A small spring pulls a valve's gate off its seat and holds it down while it travels, in any mounting position. It sits on the gate's 3.97 mm hinge pin, in a gap 8 mm wide. Taking that pin's axis as datum, one end bears under a carriage bar whose near lower edge is 12 mm forward and 3.5 mm down when lowered, and 11.8 mm forward and 4.1 mm down when shut, as the carriage then dips 2.9 degrees toward the front. The other bears on the front of a second 3.97 mm pin, 8 mm away on links that stand at 70 degrees when shut and 46 degrees when lowered. Between the two positions the ends turn 26.5 degrees against each other. At least 50 N·mm is wanted with the gate lowered. It works in high vacuum and is baked at 200 °C; 400 a year.

The pin and the 8 mm gap suit a torsion spring. It is coiled from 1.2 mm stainless 301 spring wire at a mean diameter of 6 mm, so 4.8 mm inside clears the pin even when wound up. About 4.4 turns at 1.35 mm pitch take 7.2 mm of the gap.

The front leg is 15 mm long and reaches under the bar. The rear leg is 8 mm and passes the second pin by about 2 mm.

With the legs counted in, the rate is about 3.5 N·mm per degree. Wound up 45 degrees when shut, the spring gives 158 N·mm; lowered, 18.5 degrees remain and give 65 N·mm, above the 50 asked. Bending stress when shut is 32 × 158 / (π × 1.2³) = 930 MPa, a load for hard-drawn spring wire. Closing the valve winds the coil tighter. The shape shown is the shut one.

The model, in FreeCAD:

```python
"""Return spring, drawn wound up as in the shut valve.

Z is the hinge pin's axis, with the origin at the coil's front-leg end.
The front leg points to -Y, which in the valve is 36 degrees below forward.
"""

import FreeCAD as App
import Part
from FreeCAD import Vector
from math import asin, atan2, cos, degrees, hypot, radians, sin

CASE_L = 177
CASE_H = 25
WALL = 2.5
CASE_SOCKET = 2
FLANGE_T = 10
INNER_H = CASE_H - 2 * WALL
CASE_X = FLANGE_T - CASE_SOCKET
END_X = CASE_X + CASE_L
PORT_X = 140
MID_Z = 43
EYE_D = 4
PIN_PLAY = 0.03
HINGE_PIN_D = EYE_D - PIN_PLAY
LINK_T = 4
UPPER_T = 2.5
SHEET_PLAY = 0.2
SLOT = LINK_T + 2 * SHEET_PLAY
FORK = SLOT + 2 * UPPER_T


def heading(angle):
    return Vector(cos(radians(angle)), sin(radians(angle)), 0)


GATE_T = 3.5
GATE_GAP = 0.05
WHEEL_D = 19.7
GATE_LINK_L = 8
EYE_R = 3.5
PIVOT_DROP = 5.9
BAR_FROM = 12
AXLE_Z = (WHEEL_D - INNER_H) / 2
BOSS_H = FORK / 2 - AXLE_Z
HINGE = Vector(PORT_X, 0, MID_Z + INNER_H / 2 - GATE_GAP - GATE_T - BOSS_H)
GATE_LINK_A = degrees(asin((HINGE.z - MID_Z + PIVOT_DROP) / GATE_LINK_L))
FRONT_AXLE = Vector(END_X - WHEEL_D / 2, 0, MID_Z + AXLE_Z)
FORE_L = (FRONT_AXLE - HINGE).Length
FORE_A = degrees(asin((HINGE.z - FRONT_AXLE.z) / FORE_L))
WIRE = 1.2
COIL_R = 3
COILS = 4
COIL_PITCH = 1.35
FRONT_LEG = 15
REAR_LEG = 8
FRONT_LEG_A = FORE_A + degrees(atan2(EYE_R, BAR_FROM) + asin((COIL_R + WIRE / 2) / hypot(EYE_R, BAR_FROM)))
REAR_LEG_A = GATE_LINK_A + degrees(asin((COIL_R + (WIRE + HINGE_PIN_D) / 2) / GATE_LINK_L))
WRAP = 360 * COILS + FRONT_LEG_A + REAR_LEG_A

coil = Part.makeHelix(COIL_PITCH, COIL_PITCH * WRAP / 360, COIL_R).Edges[0]
coil_start = coil.valueAt(coil.FirstParameter)
coil_end = coil.valueAt(coil.LastParameter)
leg_start = coil_start - heading(90) * FRONT_LEG
front_leg = Part.makeLine(leg_start, coil_start)
rear_leg = Part.makeLine(coil_end, coil_end + heading(90 + WRAP) * REAR_LEG)
path = Part.Wire([front_leg, coil, rear_leg])

profile = Part.Wire([Part.Circle(leg_start, heading(90), WIRE / 2).toShape()])
spring = path.makePipeShell([profile], True, False)

result = spring
Part.show(result)
```
